Inside a narrow pump, this piece carries the control board and the host's 15-way D-sub plug, and takes the push of the mating connector. From the lower of two M3 threads in the pump's frame, which face left, the other is 1.8 mm forward and 129 mm up; the board stands 6 mm to the left on M3 standoffs at (back, up) 0/14, 0/51, 0/160, 59/75 and 59/160, and its plugs, up to 9.8 mm high, point right through the area 15 to 50 mm back and 83 to 152 mm up. The D-sub faces rearwards 70.5 mm back, 16 mm right and 119 mm up, covers need M2.5 threads in the same plane 8 mm each side of it, 77 and 158 mm up, a motor fills the space from 10.8 mm back up to 62 mm high, another begins 175 mm up, a part of the frame that reaches 1 mm back begins 167 mm up, and 600 are needed a year.

The board lies along the side and the connector faces the rear, so one sheet with one bend carries both and keeps their places fixed to each other. It is 1.5 mm 5052, laser-cut, with a 1.5 mm inside radius.

- Below the board's rear part only a strip 12 mm wide goes down to the lower frame screw. It passes in front of the motor.
- The board is 6 mm from the frame's face, but its plugs are up to 9.8 mm high. A window of 46 x 74 mm lets them and their leads through.
- The rear wall has the D-sub's opening and two holes for its jack screws. The connector's push, about 50 N for 15 contacts, goes through the bend into the side wall, but acts 16.8 mm beside its plane. This bends the bands above and below the window, together 23 mm wide, to 97 MPa, half the yield of 5052-H32, and the bare sheet lets the connector move forward by some 1.4 mm. The four cover screws tie the rear wall to the covers, which hold it, so the host's plug is pushed in only with the covers on.
- Standoffs and M2.5 nuts are clinched into 4.2 mm holes, because 1.5 mm of aluminium is too thin for a lasting thread.

CAD program (CadQuery, mm):

```python
"""Chassis. x points right, y back and z up; the mouth of the lower M3 frame thread is at (-16, 40, 21)."""

import cadquery as cq

DEPTH = 112
SHEET, BEND_R = 1.5, 1.5
REAR_Y = DEPTH - SHEET  # outside of this piece's rear wall, on which the covers lie
REAR_SCREW_X, REAR_SCREW_Z = (-8, 8), (12, 98, 179, 244)
CLINCH_HOLE = 4.2
FOOT_Y = 103
BLOCK_HALF = 16
CHASSIS_X, CHASSIS_Y, CHASSIS_Z, CHASSIS_FOOT, CHASSIS_EDGE = -BLOCK_HALF, (34, 46), (90, 187), 17.5, 14
CHASSIS_WINDOW = (47, 93, 102, 176)
CHASSIS_SCREWS = [(40, 21), (38.2, 150)]  # y, z: into the frame's lower and upper M3 threads
STANDOFFS = [(40, 35), (40, 72), (40, 181), (99, 96), (99, 181)]
BOARD_HOLE = 3.2
DSUB_Z, DSUB_SCREWS = 140, (-16.66, 16.66)  # DA-15, IEC 60807
CLEAR = {2: 2.2, 2.5: 2.9, 3: 3.4, 4: 4.5}

CHASSIS_FRONT = [(CHASSIS_Y[0], CHASSIS_Z[1]), (CHASSIS_Y[0], CHASSIS_FOOT), (CHASSIS_Y[1], CHASSIS_FOOT), (CHASSIS_Y[1], CHASSIS_Z[0])]

outer, inner_y = CHASSIS_X - SHEET, REAR_Y - SHEET

# side wall
side = (
    cq.Workplane("YZ", origin=(outer, 0, 0))
    .polyline(CHASSIS_FRONT + [(FOOT_Y, CHASSIS_Z[0]), (FOOT_Y, CHASSIS_Z[1])])
    .close()
    .extrude(SHEET)
    .edges("|X and (<Y or <Z)")
    .fillet(2)
    .edges(cq.selectors.NearestToPointSelector((outer + SHEET / 2, CHASSIS_Y[1], CHASSIS_Z[0])))
    .fillet(5)
)

# bend and rear wall
rear = (
    cq.Workplane("XY", origin=(0, 0, CHASSIS_Z[0]))
    .polyline([(outer, FOOT_Y), (outer, REAR_Y), (CHASSIS_EDGE, REAR_Y), (CHASSIS_EDGE, inner_y),
               (CHASSIS_X, inner_y), (CHASSIS_X, FOOT_Y)])
    .close()
    .extrude(CHASSIS_Z[1] - CHASSIS_Z[0])
    .edges("|Z and <X and >Y")
    .fillet(SHEET + BEND_R)
    .edges(cq.selectors.NearestToPointSelector((CHASSIS_X, inner_y, sum(CHASSIS_Z) / 2)))
    .fillet(BEND_R)
)

y0, y1, z0, z1 = CHASSIS_WINDOW
window = (
    cq.Workplane("YZ", origin=(outer, (y0 + y1) / 2, (z0 + z1) / 2))
    .rect(y1 - y0, z1 - z0)
    .extrude(SHEET)
    .edges("|X")
    .fillet(3)
)

dsub_cutout = (
    cq.Workplane("XZ", origin=(0, REAR_Y, DSUB_Z))
    .rect(2 * 5.2, 2 * 13.55)
    .extrude(SHEET)
    .edges("|Y")
    .fillet(1.5)
)

chassis = (
    side.union(rear)
    .cut(window)
    .cut(dsub_cutout)
    # holes in the side wall
    .pushPoints(CHASSIS_SCREWS)
    .circle(CLEAR[3] / 2)
    .cutBlind(SHEET)
    .pushPoints(STANDOFFS)
    .circle(CLINCH_HOLE / 2)
    .cutBlind(SHEET)
    # holes in the rear wall
    .copyWorkplane(cq.Workplane("XZ", origin=(0, REAR_Y, 0)))
    .pushPoints([(x, z) for x in REAR_SCREW_X for z in REAR_SCREW_Z[1:3]])
    .circle(CLINCH_HOLE / 2)
    .cutBlind(SHEET)
    .pushPoints([(0, DSUB_Z + z) for z in DSUB_SCREWS])
    .circle(BOARD_HOLE / 2)
    .cutBlind(SHEET)
)

result = chassis
```
